- A toy spider runs on two wheels of legs on one axle; this part rests on the floor behind and stops the body from turning round that axle
- Datum: the axle, which stands 52.4 mm over the floor; the body then tilts 35° head down
- Drive reaction: up to 105 N·mm, taken 76 to 100 mm behind the axle; footfalls come about 9 times a second
- The tip should give no more than about 3.5 mm a newton, or the body bucks
- Socket in the battery door, in the body's own frame: centred 6.4 behind the axle, 6.7 wide and 4.9 front to back at its mouth, narrowing by 1° a side, closed 17.6 below the axle; its two front corners are bevelled by 1
- A 2 x 6 mm tapping screw comes through the socket's 1.2 mm end from inside
- The legs turn on both sides, at least 24.5 mm from the mid-plane
- Slides on smooth floors; 200,000 a year

The reaction at the skid is at most 105/76 = 1.4 N. Stiffness decides the material: unfilled nylon is several times softer, so I mould the tail in PA6-GF30. The strip is 6 mm wide and tapers from 4.2 mm thick behind the socket, through 3.2 mm, to 2.4 mm at the skid. For a load 100 mm behind the axle, lever² x length / I adds up along the strip to about 19,500 per mm. Dry, at 9.5 GPa, that is 2.1 mm a newton; but in a room the nylon takes up moisture and falls to about 6 GPa, and 19,500/6000 = 3.3 mm a newton, where 3.5 is allowed. A strip that tapers from 3.5 mm through 2.5 mm is too soft: it adds up to about 34,000 per mm, and gives 5.7 mm a newton. The strip starts at only 3.6 mm inside the root's block, to stay clear of the socket's mouth, and isn't thickened at the skid, where that would lift the tail off its height over the floor.

Behind the axle the bending moment stays below the full 105 N·mm. Even that would make only about 24 MPa where the rounded section has thinned to 2.4 mm, little for this material.

The skid is a web of five ribs with cross threads. It is curved up at the end so that it slides over joints in the floor, and its rib ends are rounded.

The root is a solid block of 6.6 x 4.8 mm. Its bevelled front corners let it into the socket one way only, and a pilot hole in its end takes the screw, which draws it home.

The model, in CadQuery:

```python
"""Tail, in the body's own frame: origin on the axle, head toward -y. The TAIL and WEB lists are in the floor's frame, and the blade is turned by BODY_PITCH to suit.
It bears the drive's reaction, and must be stiff enough to keep the body's pitching well above the rate of the footfalls."""

import math
import cadquery as cq

BODY_PITCH = 35
DRAFT = 1
TAIL = [(17.3, -13.3), (18.6, -16.2), (19.5, -19.5), (21.1, -24.7), (24.6, -30.6), (30.5, -37), (38.5, -42.4), (47, -46.1), (57, -49), (66, -50.6), (76, -51.2), (87, -50.6), (100, -48.2), (112, -44.7), (118, -42.8)]
TAIL_WIDE = 6
TAIL_THICK = [(17, 3.6), (19.5, 4.2), (24.6, 3.6), (38.5, 3.2), (76, 2.4)]  # y, thickness; stiff enough when the nylon has taken up moisture
WEB_RIBS = [[(0, 84), (0, 95), (0, 106), (0, 117.6)], [(0.9, 84), (2.6, 94), (5.6, 103.5), (10.1, 113)], [(1.8, 84), (3.7, 90), (6.8, 95.6), (11.2, 101.1)]]
WEB_THREADS = [[(0, 113.6), (3.9, 109.6), (8.9, 110.6)], [(0, 102.6), (2.3, 100.4), (4.8, 101.2)], [(4.8, 101.2), (6.6, 98.7), (9.7, 99.4)]]
RIB_D, RIB_TIP_D, THREAD_D = 2.2, 1.7, 1.6
WEB_ROOT = [(76, 2.4, 6.1), (84, 2.4, 7.4), (88, 2, 9), (92, 1.2, 11)]  # y, thickness, width
TANG_Y, TANG_FROM, TANG_TO, TANG_WIDE, TANG_THICK, TANG_BEVEL = 6.4, -24.2, -17.6, 6.6, 4.8, 1
SOCKET_WALL, TAIL_SCREW_LONG, TAIL_PILOT_D = 1.2, 6, 1.7
LEAD_IN = 0.3


def blend(rows, y):
    """The row at y, on curves that pass through the given rows and never overshoot them."""
    y = min(max(y, rows[0][0]), rows[-1][0])
    k = min(sum(row[0] <= y for row in rows), len(rows) - 1) - 1
    step = rows[k + 1][0] - rows[k][0]
    t, values = (y - rows[k][0]) / step, []
    for i in range(1, len(rows[0])):
        a, b, c = ((rows[j + 1][i] - rows[j][i]) / (rows[j + 1][0] - rows[j][0]) for j in (max(k - 1, 0), k, min(k + 1, len(rows) - 2)))
        start, end = (2 * p * b / (p + b) if p * b > 0 else 0 for p in (a, c))
        values.append(rows[k][i] + step * t * (b * t * (3 - 2 * t) + start * (1 - t) ** 2 + end * t * (t - 1)))
    return values


def bulge(angle, full):
    """A point on a unit section: full 2 is a circle, 4 nearly a square."""
    c, s = math.cos(angle), math.sin(angle)
    r = (abs(c) ** full + abs(s) ** full) ** (-1 / full)
    return r * c, r * s


def limb(rows, full=2.5):
    """A limb in the plane x = 0 through rows of y, z, thickness and width along x."""
    points = [cq.Vector(0, y, z) for y, z, _, _ in rows]
    knots = [0.0]
    for a, b in zip(points, points[1:]):
        knots.append(knots[-1] + (b - a).Length)
    path = cq.Edge.makeSpline(points, parameters=knots)
    # share of the path's length, thickness, width
    sizes = [(path.trim(0, u).Length() / path.Length() if u else 0, thick, wide) for u, (_, _, thick, wide) in zip(knots, rows)]
    sections = []
    for f in [a[0] + (b[0] - a[0]) * half for a, b in zip(sizes, sizes[1:]) for half in (0, 0.5)] + [1]:
        (thick, wide), across = blend(sizes, f), cq.Vector(1, 0, 0).cross(path.tangentAt(f))
        ring = [path.positionAt(f) + across * (s * thick / 2) + cq.Vector(c * wide / 2, 0, 0) for c, s in (bulge(math.pi * k / 8, full) for k in range(16))]
        sections.append(cq.Wire.assembleEdges([cq.Edge.makeSpline(ring, periodic=True, parameters=list(range(17)))]))
    return cq.Workplane(obj=cq.Solid.makeLoft(sections))


def tail_height(y):
    return blend(TAIL, y)[0]


def web_thread(points, d, tip, blunt=False):
    """A round rib through points of the web, seen from above; a blunt one is rounded off at its tip."""
    path = cq.Edge.makeSpline([cq.Vector(x, y, tail_height(y)) for x, y in points])
    rings = []
    for f in (k / 8 for k in range(9)):
        along = path.tangentAt(f)
        plane = cq.Plane(path.positionAt(f), along.cross(cq.Vector(0, 0, 1)).cross(along), along)
        rings.append(cq.Workplane(plane).circle((d + (tip - d) * f ** 2) / 2).val())
    rib = cq.Workplane(obj=cq.Solid.makeLoft(rings))
    return rib.faces(">Y").edges().fillet(0.42 * tip) if blunt else rib


strip = [(y, z, *blend(TAIL_THICK, y), TAIL_WIDE) for y, z in TAIL if y < WEB_ROOT[0][0]] + [(y, tail_height(y), thick, wide) for y, thick, wide in WEB_ROOT]
blade = limb(strip, 3)
for points in WEB_RIBS:
    rib = web_thread(points, RIB_D, RIB_TIP_D, blunt=True)
    blade = blade.union(rib.add(rib.mirror("YZ")) if points[-1][0] else rib)
threads = cq.Workplane()
for k, points in enumerate(WEB_THREADS):
    thread = web_thread(points, THREAD_D - 0.1 * k, THREAD_D - 0.1 * k)
    threads.add(thread).add(thread.mirror("YZ"))
blade = blade.union(threads)

half, front, rear = TANG_WIDE / 2, TANG_Y - TANG_THICK / 2, TANG_Y + TANG_THICK / 2
tang_outline = [(half - TANG_BEVEL, front), (half, front + TANG_BEVEL), (half, rear), (-half, rear), (-half, front + TANG_BEVEL), (TANG_BEVEL - half, front)]
tang = cq.Workplane("XY", origin=(0, 0, TANG_FROM)).polyline(tang_outline).close().extrude(TANG_TO - LEAD_IN - TANG_FROM, taper=DRAFT)
lead_in = cq.Workplane("XY", origin=(0, 0, TANG_TO - LEAD_IN)).polyline(tang_outline).close().offset2D(-0.15).extrude(LEAD_IN, taper=45)

pilot_r, pilot_deep = (TAIL_PILOT_D + 0.05) / 2, 1 - SOCKET_WALL + TAIL_SCREW_LONG + 0.6
pilot = cq.Solid.makeCone(pilot_r, pilot_r - pilot_deep * math.tan(math.radians(0.5)), pilot_deep, cq.Vector(0, TANG_Y, TANG_TO + 1), cq.Vector(0, 0, -1))

result = blade.rotate((0, 0, 0), (1, 0, 0), -BODY_PITCH).union(tang).union(lead_in).cut(pilot)
```
